- Core of a TV cabinet's left door, hinged at its left edge. It takes 1 mm edging all round and a 3 mm wooden facing in front, with grooves that leave 1.8 mm of facing.
- The opening is 370 x 365 mm, with a 2 mm gap all round the finished door. Hinges and catch are set for a rear face 18 mm behind the cabinet's front.
- Positions are from the finished door's edges and mid-height, seen from the front.
- Two standard hinge cups, 35 mm across and 11.5 deep, enter the rear face 21.5 mm from the left edge, at heights ±120. Each has two 4 mm wood screws, 27.5 from that edge, 24 above and below the cup's centre.
- A strike plate behind takes two 3 mm wood screws, 24 and 56 from the right edge, 10 below the top.
- Handle: two M4 screws from behind, 22 from the right edge, at heights ±48.
- A 15 kg child on the handle puts about 210 N sideways on each hinge, and 147 N down on the pair.
- 2,000 a year.

Facing and gaps fix the envelope: 364 x 359 x 15 mm before edging. Veneered MDF suits it because it stays flat and bores cleanly right up to an edge. The cup's rim ends only 3 mm from the core's edge.

Depth is the tight point. Cups are bored 12 mm, half a millimetre more than their bodies, so they seat on their flanges. That leaves 3 mm of core, and 4.8 mm with the thinnest facing over it, so the front doesn't break through.

The hinges are 240 mm apart, which keeps the child's pull to 147 N x 0.344 m / 0.24 m = 210 N on each. Whether the screws hold it is to be tested.

Pilots are 2.8 mm for the cup screws and 2 mm for the strike, all 12 deep. The handle holes go right through at 4.5 mm, so the M4 screws have room to line up. Every hole starts on the rear face, so the router does them and the outline in one setting.

CAD program (OpenSCAD, mm):

```openscad
// Left door's core, drawn face up: x and y run from the finished door's middle, z from the core's rear face.

$fn = 96;
eps = 0.01;

BOTH = [-1, 1];
WIDTH = 1200;
CASE_H = 395;
BOARD = 15;  // MDF, bought with 0.5 beech veneer on both faces
OPEN_BAY_W = 400;
INNER_W = WIDTH - 2 * BOARD;
INNER_H = CASE_H - 2 * BOARD;
DOOR_BAY_W = (INNER_W - OPEN_BAY_W) / 2 - BOARD;
LIPPING = 1;
PILOT_D = 2.8;
SMALL_PILOT_D = 2;
PILOT_DEPTH = 12;
DOOR_GAP = 2;
DOOR_W = DOOR_BAY_W - 2 * DOOR_GAP;
DOOR_H = INNER_H - 2 * DOOR_GAP;
POST_PITCH = 96;
HANDLE_INSET = 22;
M4_CLEAR = 4.5;
HINGE_ZS = [-120, 120];
CUP_D = 35;
CUP_DEPTH = 12;
CUP_RIM = 4;
CUP_X = DOOR_GAP + CUP_RIM + CUP_D / 2;
CUP_SCREW_X = CUP_X + 6;
CUP_SCREW_PITCH = 48;
CATCH_SCREW_PITCH = 32;
CATCH_INSET = 40;
STRIKE_INSET = 10;

// A hole drilled from the rear face.
module rear_hole(x, y, d, depth) {
    translate([x, y, -eps])
        cylinder(d = d, h = depth + eps);
}

// Cups, cup screws, strike screws and handle screws; hand is -1 for the left door, 1 for the right.
module door_holes(hand) {
    for (z = HINGE_ZS) {
        rear_hole(hand * (DOOR_BAY_W / 2 - CUP_X), z, CUP_D, CUP_DEPTH);
        for (side = BOTH)
            rear_hole(hand * (DOOR_BAY_W / 2 - CUP_SCREW_X), z + side * CUP_SCREW_PITCH / 2,
                      PILOT_D, PILOT_DEPTH);
    }
    for (side = BOTH) {
        rear_hole(-hand * (DOOR_W / 2 - CATCH_INSET) + side * CATCH_SCREW_PITCH / 2, DOOR_H / 2 - STRIKE_INSET,
                  SMALL_PILOT_D, PILOT_DEPTH);
        rear_hole(-hand * (DOOR_W / 2 - HANDLE_INSET), side * POST_PITCH / 2,
                  M4_CLEAR, BOARD + eps);
    }
}

hand = -1;

difference() {
    translate([0, 0, BOARD / 2])
        cube([DOOR_W - 2 * LIPPING, DOOR_H - 2 * LIPPING, BOARD], center = true);
    door_holes(hand);
}
```
